Please design the middle section of a small sealed servo. It joins two plastic covers and carries away 3 W from the motor. The customer's bright blue must show on it.

Datum: z = 0 at the servo's underside, x from the body's middle toward the motor.
- Covers: 40.7 x 20.5 mm outline. The lower seam is at z 5.3, with a 0.7 mm high tongue entering. The upper cover must land on the gear deck at z 26.8, not on your part.
- Gear deck: 37.5 x 17.3 mm, each corner notched 2.2 x 2.2 mm for a screw, underside at z 22.7.
- Motor: 17.0 mm across, x 10.25, z 2.7 to 22.7.
- Circuit board: 16.8 mm wide, x -18.5 to 0.1, its two corners at the -x end cut off by 4.5 x 4.5 mm, upper face at z 10.5.
- Four 2 mm screws pass through at x ±17.8, y ±7.7.
- A 0.9 mm sealing cord at each end needs a 0.7 mm gap.
- Lead boot: 6 mm wide, crossing the lower seam at the -x end up to z 6.0.

It passes through a 41.5 x 21 mm frame opening and gets splashed. 100,000 a year.

Heat and colour settle the material: aluminium 6063 conducts well and takes a clean blue anodised finish. Nearly everything inside runs straight along z, so the piece is an extrusion sawn to length and milled from both ends. A casting would need draft along the motor's seat.

- **Motor seat:** 17.2 mm, which leaves 0.1 mm a side for heat-conducting silicone.
- **Screw channels:** 2.4 mm, each slit 1.4 mm toward the inside, so the die has no separate small hollows. The filled corners round them also carry the deck.
- **Top end:** at z 26.7, 0.1 mm below the deck's top, so the cover lands on the deck. A pocket of 37.7 x 17.5 mm goes down to z 22.7.
- **Seals:** a rebate at each end leaves a 0.5 mm lip outside the cord. The lower one is 1.4 mm deep, for tongue and cord together.
- **Board:** two pairs of ribs are milled back to ledges at z 10.5.
- **Boot:** a 6 mm notch, 0.7 mm high, in the lower lip.

The model, in FreeCAD:

```python
"""Middle case."""

import math
import FreeCAD as App
import Part
from FreeCAD import Vector

LENGTH, WIDTH, CORNER_R = 40.7, 20.5, 0.8
BOTTOM_SEAM_Z = 5.3
TOP_SEAM_Z = 26.8
SCREW_X = 17.8
SCREW_Y = 7.7
CORNERS = [(sx * SCREW_X, sy * SCREW_Y) for sx in (-1, 1) for sy in (-1, 1)]
SHIFT = 0.4  # profile shift of the gears' pinions; each mesh below is (module, pinion teeth, wheel teeth, wheel's shift), and the two set the motor's x
MESH_2 = (0.3, 11, 49, -SHIFT)
MESH_4 = (0.5, 11, 34, -SHIFT)
OUTPUT_X = -10.0
MIDDLE_X = OUTPUT_X + MESH_4[0] * (MESH_4[1] + MESH_4[2]) / 2
MOTOR_X = MIDDLE_X + MESH_2[0] * (MESH_2[1] + MESH_2[2]) / 2  # the motor's axis
CASE_WALL, LIP, CHANNEL_D, CHANNEL_SLIT = 1.6, 0.5, 2.4, 1.4
CORNER_FILL = 4.7  # round the screw channels; the deck is clamped on it
SEAM_GAP = 0.1  # the top cover bottoms on the deck, not on the lip
CASE_TOP_Z = TOP_SEAM_Z - SEAM_GAP
SEAT_D, SEAT_WALL, SECTION_R = 17.2, 1.1, 0.4  # the motor's seat
LEDGE_XS, LEDGE_W, LEDGE_Y = (-12.5, -3.5), 1.6, 7.7  # ribs that carry the deck and the board
GASKET_GAP = 0.7
TONGUE_H = 0.7
POCKET_L, POCKET_W, POCKET_R = 37.7, 17.5, 1.6  # for the deck
BOOT_WALL = 1.5
DECK_Z = 22.7
BOARD_T = 1.0
BOARD_Z = 9.5
NOTCH_W = 6.0


def rounded_box(length, width, radius, z0, z1, x=0, y=0):
    """A box from z0 to z1, centred on (x, y), with its upright edges rounded."""
    box = Part.makeBox(length, width, z1 - z0, Vector(x - length / 2, y - width / 2, z0))
    upright = [e for e in box.Edges if abs(e.Vertexes[0].Z - e.Vertexes[1].Z) > 1e-4]
    return box.makeFillet(radius, upright)


def rebate(inset, z0, z1):
    """The case's outline drawn in by inset, its corners round about the screws."""
    return rounded_box(LENGTH - 2 * inset, WIDTH - 2 * inset, WIDTH / 2 - SCREW_Y - inset, z0, z1)


def bay_face():
    """The board's bay, without its ribs; it ends at the wall of the motor's seat."""
    x0, y1 = -(LENGTH / 2 - CASE_WALL), WIDTH / 2 - CASE_WALL
    wall_r = SEAT_D / 2 + SEAT_WALL
    motor = Vector(MOTOR_X, 0, 0)

    # round the sharp corners between the side walls and the seat
    cy = y1 - SECTION_R
    centre = Vector(MOTOR_X - math.sqrt((wall_r + SECTION_R) ** 2 - cy ** 2), cy, 0)
    up = Vector(0, 1, 0)
    inward = (motor - centre).normalize()
    start = centre + up * SECTION_R
    mid = centre + (up + inward).normalize() * SECTION_R
    end = centre + inward * SECTION_R
    start_m, mid_m, end_m = [Vector(p.x, -p.y, 0) for p in (start, mid, end)]

    edges = [
        Part.Arc(start, mid, end).toShape(),
        Part.Arc(end, Vector(MOTOR_X - wall_r, 0, 0), end_m).toShape(),
        Part.Arc(end_m, mid_m, start_m).toShape(),
    ]
    edges += Part.makePolygon([
        start_m,
        Vector(x0 + CORNER_FILL, -y1, 0),
        Vector(x0, -y1 + CORNER_FILL, 0),
        Vector(x0, y1 - CORNER_FILL, 0),
        Vector(x0 + CORNER_FILL, y1, 0),
        start,
    ]).Edges
    return Part.Face(Part.Wire(edges))


def case_body():
    """The extruded section of the middle case: the board's bay, the motor's seat and four screw channels, each slit toward the inside."""
    height = CASE_TOP_Z - BOTTOM_SEAM_Z
    inner_w = WIDTH - 2 * CASE_WALL

    bay = bay_face().extrude(Vector(0, 0, height))
    bay.translate(Vector(0, 0, BOTTOM_SEAM_Z))
    for x in LEDGE_XS:
        for side in (-1, 1):
            bay = bay.cut(rounded_box(LEDGE_W, inner_w - 2 * LEDGE_Y, SECTION_R,
                                      BOTTOM_SEAM_Z, CASE_TOP_Z, x, side * inner_w / 2))

    body = rounded_box(LENGTH, WIDTH, CORNER_R, BOTTOM_SEAM_Z, CASE_TOP_Z)
    body = body.cut(bay)
    body = body.cut(Part.makeCylinder(SEAT_D / 2, height, Vector(MOTOR_X, 0, BOTTOM_SEAM_Z)))
    for x, y in CORNERS:
        corner = Vector(x, y, BOTTOM_SEAM_Z)
        angle = math.degrees(math.atan2(-y / SCREW_Y, -x / SCREW_X))
        slit = Part.makeBox(CORNER_FILL, CHANNEL_SLIT, height, Vector(0, -CHANNEL_SLIT / 2, 0))
        slit.Placement = App.Placement(corner, App.Rotation(Vector(0, 0, 1), angle)) * slit.Placement
        body = body.cut(Part.makeCylinder(CHANNEL_D / 2, height, corner))
        body = body.cut(slit)
    return body.removeSplitter()


case = case_body()

# rebate for the top gasket; the deck's rim is the inner wall of its groove
case = case.cut(rebate(LIP, TOP_SEAM_Z - GASKET_GAP, TOP_SEAM_Z))

# pocket for the deck
case = case.cut(rounded_box(POCKET_L, POCKET_W, POCKET_R, DECK_Z, TOP_SEAM_Z))

# rebate for the bottom gasket and the cover's tongue
case = case.cut(rebate(LIP, BOTTOM_SEAM_Z, BOTTOM_SEAM_Z + TONGUE_H + GASKET_GAP))

# the ribs are cut back to ledges for the board
ledge_cut_l, ledge_cut_w = LEDGE_W + 2 * SECTION_R, WIDTH - 2 * CASE_WALL
for x in LEDGE_XS:
    case = case.cut(Part.makeBox(ledge_cut_l, ledge_cut_w, BOARD_Z + BOARD_T - BOTTOM_SEAM_Z,
                                 Vector(x - ledge_cut_l / 2, -ledge_cut_w / 2, BOTTOM_SEAM_Z)))

# notch in the lip for the boot
case = case.cut(Part.makeBox(2 * BOOT_WALL, NOTCH_W, TONGUE_H,
                             Vector(-LENGTH / 2 - BOOT_WALL, -NOTCH_W / 2, BOTTOM_SEAM_Z)))

result = case.removeSplitter()
Part.show(result)
```
